A drone's rear left arm folds 64° aft on an upright 4 × 20 mm pin. Design the fixed half of that hinge. From the pin's middle, x outboard, y aft, z up: clamp screws of 2.5 mm at (−11.8, −16.7) and (−11.8, 2.7), seats at z = ±11, each with a 5 mm pilot entering 1.3 mm. The fuselage window runs from y = −21.25 to 7.25 and z = −11.25 to 12.55, skin at about x = −5; no gap may show. The arm's barrel is 10 mm across, 13.75 high, its cam 12 mm. The arm's plate closes the outer side from y = −18.4 to −4.5, z = ±9.4, face at x = 4.45. Flight stop: 5.1 mm forward of the pin, parallel to the plunger. Folded stop: x = −2.1, y 5.3 to 8.6. The plunger (head 6.6 × 6 × 1.4, stem 3.2, spring 5.8 × 8) comes from 42° forward of inboard at z = −3.9. Three 1.3 mm wires pass inboard. Landing: 3.3 N m. 3,000 yearly.

I make the root a hollow block that fills the window and houses the hinge. It is moulded in glass-filled nylon, as landing puts 3.3/0.017 = 194 N on each lug, or 16 MPa over the 3 mm of pin that it holds.

Top and bottom of the block are the lugs, 4 mm thick and 14 mm apart, reamed to 4.05 mm in line. The outer aft corner is rounded at 4.2 mm about the pin, so the block ends where the hinge does.

The root has to pass over its pilots when it goes in, so the window is taller than the block. A step outside the skin, 1.6 mm thick and reaching to z = 13.3, covers that gap. Its outer face is also the folded stop. Underneath, the step hangs 1 mm below the block, to z = −12: if it ended flush at z = −11, a slit of 0.25 mm would show above the window's sill. The pin's reamer passes this lip with 0.2 mm to spare, and the bore's lead-in takes 0.1 mm off it.

Inside, the plunger's housing stops just above mid-height, and the wires cross over it. Walls beside it are about 1.3 mm. The hollow opens outward, in the direction in which a slide can leave.

The part in CadQuery (millimetres):

```python
"""Rear left root. The block is the hinge's housing; its aft corner is rounded about the pin, whose end shows in its top"""

import math
import cadquery as cq

ROOT_BOSS = 7.4
BLOCK_X, BLOCK_Y, BLOCK_Z = (36.8, 50), (57, 85), (-16, 6)
FLANGE_X, FLANGE_Y, FLANGE_FOOT, FLANGE_TOP = (42.1, 43.7), (55.4, 86.6), -17, 8.3  # a step covers the window's gap ahead of the root, behind, above and under it
REAR_ROOT_SCREWS = ((34, 61.3), (34, 80.7))
SEAT_PILOT = 5
SEAT_PILOT_H = 1.3
SEAT_PLAY = 0.1
SEAT_TAPER = 3
HINGE_AT = (45.8, 78, -5)  # the middle of the left pin, in the fuselage's frame
DETENT_WAY = 42
HINGE_PIN = (4, 20)
PIN_PLAY = 0.05
PIN_LEAD_IN = 0.3
KNUCKLE_R = 5
LUG_GAP = 14
HINGE_PLAY = 0.3
HINGE_DRAFT = 0.6
CAM_R = 6
NOSE_R = 1.5
NOSE_AT = 6.7
CAM_LIFT = CAM_R + NOSE_R - NOSE_AT
PLUNGER_HEAD, PLUNGER_STEM, PLUNGER_PLAY = (6.6, 6, 1.4), (3.2, 9), 0.2  # the head is wider than its pocket is high, so the nose goes in upright only
DETENT_SPRING = (1, 5.8, 8, 9.3)  # wire, outside, fitted and free length
SPRING_SEAT = NOSE_AT + PLUNGER_HEAD[2] + DETENT_SPRING[2]
POCKET_ROOF = PLUNGER_HEAD[1] + PLUNGER_PLAY - LUG_GAP / 2
DETENT_Z, HOUSING_TOP = (POCKET_ROOF - LUG_GAP / 2) / 2, POCKET_ROOF + 1.2
FLY_STOP, HOUSING_SIDE = -5.1, 4.8  # the sides of the plunger's housing; the knuckle lies on the first in flight
ROOT_PARTING = 0  # over the pin's middle: a root is widest here
DOOR_Y = 59.6
BLOCK_WALL = 1.3


def slope(degrees):
    return math.tan(math.radians(degrees))


def polar(radius, degrees):
    return radius * math.cos(math.radians(degrees)), radius * math.sin(math.radians(degrees))


def pin(d, start, end, at, draft, plane="XY"):
    """A round post or core pin along the plane's normal: d across at start, narrowing by its draft towards end."""
    base, length = cq.Plane.named(plane), abs(end - start)
    way = base.zDir * (1 if end > start else -1)
    return cq.Workplane(obj=cq.Solid.makeCone(d / 2, d / 2 - length * slope(draft), length, base.toWorldCoords((*at, start)), way))


def rounded_loop(points, offset=0.0, inset=0.0, plane="XY"):
    """A closed wire through anticlockwise corners (u, v, radius), moved inward by inset."""
    spots, arcs = [cq.Vector(u, v, 0) for u, v, _ in points], []
    for k, corner in enumerate(spots):
        back, on = (spots[k - 1] - corner).normalized(), (spots[(k + 1) % len(spots)] - corner).normalized()
        half, inward = back.getAngle(on) / 2, (back + on).normalized()
        move = inset if on.cross(back).z > 0 else -inset
        corner, radius = corner + inward * (move / math.sin(half)), max(points[k][2] - move, 0.15)
        arcs.append((corner + back * (radius / math.tan(half)), corner + inward * (radius / math.sin(half) - radius), corner + on * (radius / math.tan(half))))
    loop = cq.Workplane(plane).workplane(offset=offset).moveTo(arcs[0][0].x, arcs[0][0].y)
    for k, (_, middle, end) in enumerate(arcs):
        following = arcs[(k + 1) % len(arcs)][0]
        loop = loop.threePointArc(middle, end).lineTo(following.x, following.y)
    return loop.close()


def oblong(u, v, radius):
    return [(u[1], v[0], radius), (u[1], v[1], radius), (u[0], v[1], radius), (u[0], v[0], radius)]


def drafted(points, start, end, plane="XY"):
    """A rounded outline drawn along the plane's normal from start to end, narrowing by its draft."""
    first = rounded_loop(points, start, plane=plane).val()
    last = rounded_loop(points, end, abs(end - start) * slope(HINGE_DRAFT), plane).val()
    return cq.Workplane(obj=cq.Solid.makeLoft([first, last], True))


def turned(points):
    """Revolved about z, from (radius, z) points."""
    return cq.Workplane("XZ").polyline(points).close().revolve(360, (0, 0, 0), (0, 1, 0))


def seat_socket():
    """The pilot's room in a root: deeper than it, with a lead-in."""
    r, deep = (SEAT_PILOT + SEAT_PLAY) / 2, SEAT_PILOT_H + 0.2
    return turned([(0, 0), (r + 0.15, 0), (r - 0.15 * slope(SEAT_TAPER), 0.15), (r - deep * slope(SEAT_TAPER), deep), (0, deep)])


def both_ways(outline, level, ends):
    """An outline that narrows by its draft from a mould's parting to both ends."""
    return drafted(outline, level, ends[0]).union(drafted(outline, level, ends[1]))


def in_hinge(at):
    """A place in the fuselage's plan, in the hinge's frame."""
    plane = cq.Plane(origin=HINGE_AT, xDir=(*polar(1, DETENT_WAY), 0), normal=(0, 0, 1))
    return plane.toLocalCoords(cq.Vector(*at, 0)).toTuple()[:2]


def from_hinge(solid):
    """In the fuselage's frame: in the middle of the left arm's hinge pin, with z along it; the plunger comes from -x."""
    return solid.rotate((0, 0, 0), (0, 0, 1), DETENT_WAY).translate(HINGE_AT)


def hinge_slot(outline, heights=(-LUG_GAP / 2, LUG_GAP / 2)):
    """In a hinge's frame: a room of that plan, whose floor and roof open towards +x for the mould's slide."""
    (low, high), run = heights, 60
    wedge = [(-KNUCKLE_R + u, z + way * u * slope(HINGE_DRAFT)) for u, z, way in ((run, low, -1), (run, high, 1), (-run, high, 1), (-run, low, -1))]
    room = rounded_loop(outline, low - 2).extrude(high - low + 4)
    return room.intersect(cq.Workplane("XZ").polyline(wedge).close().extrude(run, both=True))


def knuckle_room(radius, corner):
    """Between a root's lugs: it clears the cam ahead of the plunger, and that radius towards the aft screw."""
    mouth, side = -CAM_R - HINGE_PLAY, FLY_STOP - 3
    return hinge_slot([(30, side, 0.5), (30, radius + 30 * slope(HINGE_DRAFT), 0.5), (mouth, radius - 0.05, corner), (mouth, side, 0.5)])


def plunger_pocket():
    """In a hinge's frame: for the plunger's head and the spring, with a hole behind that guides the stem."""
    half = (PLUNGER_HEAD[0] + PLUNGER_PLAY) / 2
    outline = oblong((-half, half), (-LUG_GAP / 2, POCKET_ROOF), 0.4)
    pocket = drafted(outline, -KNUCKLE_R, -SPRING_SEAT, "YZ")
    mouth = rounded_loop(outline, -KNUCKLE_R, plane="YZ").extrude(KNUCKLE_R)
    stem = pin(PLUNGER_STEM[0] + PLUNGER_PLAY, -SPRING_SEAT, -NOSE_AT - PLUNGER_HEAD[2] - PLUNGER_STEM[1] - CAM_LIFT - 0.4, (0, DETENT_Z), HINGE_DRAFT, "YZ")
    return [pocket, mouth, stem]


def pin_bore(d, mouth):
    """For the hinge's pin, which comes from underneath and finds a lead-in so far below its middle."""
    r, wide = d / 2, d / 2 + PIN_LEAD_IN
    return turned([(0, -LUG_GAP), (wide, -LUG_GAP), (wide, -mouth), (r, PIN_LEAD_IN - mouth), (r, LUG_GAP), (0, LUG_GAP)])


def plunger_housing(foot):
    """In the hinge's frame: runs back from the lugs."""
    back = -SPRING_SEAT - 0.8
    outline = [(-KNUCKLE_R, FLY_STOP, 0.3), (-KNUCKLE_R, HOUSING_SIDE, 0.3), (back, HOUSING_SIDE, 1), (back - 2.7, 2, 1), (back - 2.7, FLY_STOP, 0.3)]
    return both_ways(outline, ROOT_PARTING, (foot - HINGE_AT[2], HOUSING_TOP))


def rear_root_rooms():
    """In the hinge's frame: between the lugs; beside the plunger's housing, out to the block's thin walls; and over the housing, for the wires."""
    pin_z, inner = HINGE_AT[2], BLOCK_Y[0] + BLOCK_WALL
    corners = [(39.2, inner), (BLOCK_X[1] - 3, inner), (BLOCK_X[1] - 1.6, DOOR_Y - HINGE_PLAY), (60, DOOR_Y - HINGE_PLAY)]
    beside_housing = [(30, FLY_STOP + 0.4, 0.5), (-14.6, FLY_STOP - 0.1, 0.6), *[(*in_hinge(at), 0.6) for at in corners], (30, -30, 0.5)]
    over_housing = [(0, FLY_STOP - 1, 0.5), (0, 3, 0.5), (-18, 2.8, 1), (-15, -3.6, 1), (-13, FLY_STOP - 1, 0.5)]
    return [knuckle_room(KNUCKLE_R + HINGE_PLAY, 3.6), hinge_slot(beside_housing, (BLOCK_Z[0] + BLOCK_WALL - pin_z, BLOCK_Z[1] - BLOCK_WALL - pin_z)), hinge_slot(over_housing, (HOUSING_TOP, LUG_GAP / 2))]


(low, high), (inner, outer), (front, back), (pin_x, pin_y, pin_z) = BLOCK_Z, BLOCK_X, BLOCK_Y, HINGE_AT
lug, step, (boss_x, _), level = outer - pin_x, FLANGE_X[1] - 0.6, REAR_ROOT_SCREWS[0], pin_z + ROOT_PARTING
outside = [(outer, front, 2), (outer, pin_y + lug, lug), (FLANGE_X[0] - 1.2, pin_y + lug, 1), (FLANGE_X[0] - 1.2, front, 1)]
in_window = [(step, front, 0.2), (step, back, 0.2), (inner, back, 0.5), (boss_x, back - 2, 0.5), (inner, pin_y - 3, 1), (inner, front + 5.5, 1), (boss_x, front + 2, 0.5), (inner, front, 0.5)]
flange_side = rounded_loop(oblong(FLANGE_Y, (-30, FLANGE_TOP), 2.5), 34, plane="YZ").extrude(26)
flange = both_ways(oblong(FLANGE_X, FLANGE_Y, 0.6), level, (FLANGE_FOOT, FLANGE_TOP)).intersect(flange_side)

root = (
    both_ways(outside, level, BLOCK_Z)
    .faces(">Z").edges().chamfer(0.5)
    .union(both_ways(in_window, level, BLOCK_Z))
    .union(flange)
    .union(from_hinge(plunger_housing(low + 2.6)))
)
for at in REAR_ROOT_SCREWS:
    for end in BLOCK_Z:
        root = root.union(pin(ROOT_BOSS, level, end, at, HINGE_DRAFT))

for room in (*rear_root_rooms(), *plunger_pocket()):
    root = root.cut(from_hinge(room))

socket = seat_socket()
for at in REAR_ROOT_SCREWS:
    root = (
        root.cut(pin(3.1, low, high, at, 0.55))
        .cut(socket.translate((*at, low)))
        .cut(socket.rotate((0, 0, 0), (1, 0, 0), 180).translate((*at, high)))
    )
root = root.cut(from_hinge(pin_bore(HINGE_PIN[0] + PIN_PLAY, pin_z - low)))

result = root
```
